This plate carries a switch's snap mechanism. Coordinates (mm) run right and forward from the rotor axis; heights count from its top face.

- Bear the rotor's 41.8 mm bush at (0, 0) and the handle shaft's 12 mm journal at (245, 88.5).
- Hold stop pins with 10 mm shanks at (8.6, −44.2), (202.5, 53.5) and (267.2, 145.8), a 7 mm pivot at (245, 48.5) and an 8 mm peg at (111, 95).
- Take the toggle bridge's M6 screws at (±11, ±96).
- Seat the main spring's rocking half ball: radius 14, centre (−200, 0), 19.5 up, pushing left with 910 N.
- Clear the 11 mm coil of the door interlock's slide along x = 245, y −9.5 to 34.5, axis 1.7 up, and hold its rear end against 21 N.
- Resist 1,220 N on the handle's stop at (202.5, 53.5).
- Mount on a pan at y = −125, ending at x = 180, with M6 threads at x = −120, 20 and 160, 24.2 up.
- A barrier lies 13.3 below.
- 1,500 yearly.

Rotor, handle shaft, stops and spring must keep their places relative to each other, so one plate holds them all. Laser cutting sets most of the holes in one pass. The steel is the forming grade S355MC, 4.76 mm thick and zinc plated.

The rear edge folds up into a 42 mm flange for the pan's screws. Folded down, it would hit the barrier, 8.5 mm under the plate.

At the left a 70 mm wide tab folds up to take the spring. The half ball rocks in a 22 mm hole, drilled after folding. The bend sees 910 × 21.9 / 264 = 75 MPa. The bridge screws into the same plate, so the 910 N closes within it and doesn't load the pan.

To the right the plate reaches 103 mm past the pan, to carry the handle shaft and its stops. An 11.5 × 46 mm window lets the coil sink into the plate, and its rear edge holds the coil's end. The peg's hole is drilled and the bridge's holes are tapped.

The model, in CadQuery:

```python
"""Mechanism plate."""

from math import asin, cos, degrees, radians, sin, sqrt
import cadquery as cq

SHEET = 1.52
STRIP = 3.42
PLATE = 4.76
PLAY = 0.3
CLEAR = 7
PAN_XS = (293, 905)
STANDOFF = 20
BASE_H = 50
ROTOR_X = 725
POST_H = 75
PAN_Y = SHEET + STANDOFF
DECK_Y = PAN_Y + BASE_H
BUSH_D = 42
BUSH_COLLAR = 7.8
END_FLOAT = 0.5
MECH_Z, FOOT_H, FOOT_SCREW = 437, 42, 29
ROTOR, SHAFT = cq.Vector(ROTOR_X, DECK_Y + POST_H, MECH_Z), cq.Vector(970, 235, MECH_Z)
MECH_SCREW_XS = (-120, 20, 160)
HANDLE_SWING = 85
SPRING_WAY = 180
LINK_WAY = 281
ANCHOR_R = 200
ROTOR_STOP_R = 45
HANDLE_STOP_R = 55
ARM_W = 20
PIN_D = 8
STOP_D = 15.875
STOP_SHANK = 10
PIVOT_SHANK = 7
CRANK_LEVEL = END_FLOAT + BUSH_COLLAR
ROD_LEVEL = CRANK_LEVEL + 2 * PLATE
BRIDGE_END = 105
BRIDGE_SCREWS = [(x, y) for x in (-11, 11) for y in (9 - BRIDGE_END, BRIDGE_END - 9)]
SEAT_R = 14
SOCKET_D = 22
JOURNAL_D = 12
CATCH_R = 45
CATCH_W = 16
SLIDE_TRAVEL = 14
SLIDE_PIN = -40
SLIDE_BACK = -68
SLIDE_SPRING = 30
SLIDE_TAB = (-CATCH_W / 2, 14)
SLIDE_STOP = cq.Vector(SLIDE_TAB[1] + PLAY + STOP_D / 2, CATCH_R - STRIP / 2 + SLIDE_TRAVEL)  # this pin backs the tab of the door interlock's slide


def polar(radius, angle):
    return cq.Vector(radius * cos(radians(angle)), radius * sin(radians(angle)))


def stop_angle(radius):
    """Between an arm and the stop pin that it touches."""
    return degrees(asin((ARM_W + STOP_D) / 2 / radius))


ANCHOR = polar(ANCHOR_R, SPRING_WAY)
ROTOR_STOP = polar(ROTOR_STOP_R, LINK_WAY)
HANDLE_STOP_WAY = LINK_WAY - HANDLE_SWING / 2 - stop_angle(HANDLE_STOP_R)
HANDLE_STOP = polar(HANDLE_STOP_R, HANDLE_STOP_WAY)
SOCKET = ANCHOR + cq.Vector(-sqrt(SEAT_R ** 2 - SOCKET_D ** 2 / 4), 0, ROD_LEVEL + STRIP / 2)
PLATE_PEG = cq.Vector(111, BRIDGE_END - 10)


def bent(workplane, back, top, end):
    """Profile of a flange that rises to top at back, folded from the plate's edge at end."""
    return (
        workplane
        .moveTo(end, 0)
        .lineTo(back + 2 * PLATE, 0)
        .tangentArcPoint((-PLATE, PLATE))
        .lineTo(back + PLATE, top)
        .lineTo(back, top)
        .lineTo(back, PLATE)
        .tangentArcPoint((2 * PLATE, -2 * PLATE))
        .lineTo(end, -PLATE)
        .close()
    )


foot, shaft = PAN_Y + PLATE / 2 - ROTOR.y, SHAFT - ROTOR
left, right, root = SOCKET.x + 2 * PLATE, PAN_XS[1] - ROTOR_X, foot + 30

foot_flange = bent(cq.Workplane("YZ", origin=(left, 0, 0)), foot - PLATE / 2, FOOT_H - PLATE, root).extrude(right - left)
socket_flange = bent(cq.Workplane("XZ"), SOCKET.x - PLATE, 2 * SOCKET.z, left).extrude(35, both=True)

plate = (
    cq.Workplane("XY")
    .polyline([(left, root), (right, root), (shaft.x + 38, -45), (shaft.x + 38, shaft.y + 72), (shaft.x - 25, shaft.y + 72),
               (160, BRIDGE_END), (-30, BRIDGE_END), (-70, 35), (left, 35)])
    .close()
    .extrude(-PLATE)
    .edges("|Z")
    .filter(lambda edge: edge.Center().x > left + 1 and edge.Center().y > root + 1)
    .fillet(10)
)
# window for the slide's spring
plate = (
    plate.pushPoints([(shaft.x, shaft.y + SLIDE_BACK - SLIDE_SPRING)])
    .rect(11.5, SLIDE_SPRING + SLIDE_TRAVEL + 2, centered=(True, False))
    .cutBlind(-PLATE)
)
plate = plate.union(foot_flange).union(socket_flange)

plate = (
    plate.copyWorkplane(cq.Workplane("XY"))
    .pushPoints([PLATE_PEG]).hole(PIN_D)
    .pushPoints(BRIDGE_SCREWS).hole(6)
    .pushPoints([(0, 0)]).hole(BUSH_D)
    .pushPoints([shaft]).hole(JOURNAL_D + 0.2)
    .pushPoints([shaft + cq.Vector(0, SLIDE_PIN)]).hole(PIVOT_SHANK + 0.1)
    .pushPoints([ROTOR_STOP, shaft + HANDLE_STOP, shaft + SLIDE_STOP]).hole(STOP_SHANK + 0.1)
)
plate = (
    plate.copyWorkplane(cq.Workplane("YZ", origin=(left, 0, 0)))
    .pushPoints([(SOCKET.y, SOCKET.z)])
    .hole(SOCKET_D)
)
plate = (
    plate.copyWorkplane(cq.Workplane("XZ", origin=(0, foot - PLATE, 0)))
    .pushPoints([(x, FOOT_SCREW - PLATE) for x in MECH_SCREW_XS])
    .hole(CLEAR)
)

result = plate
```
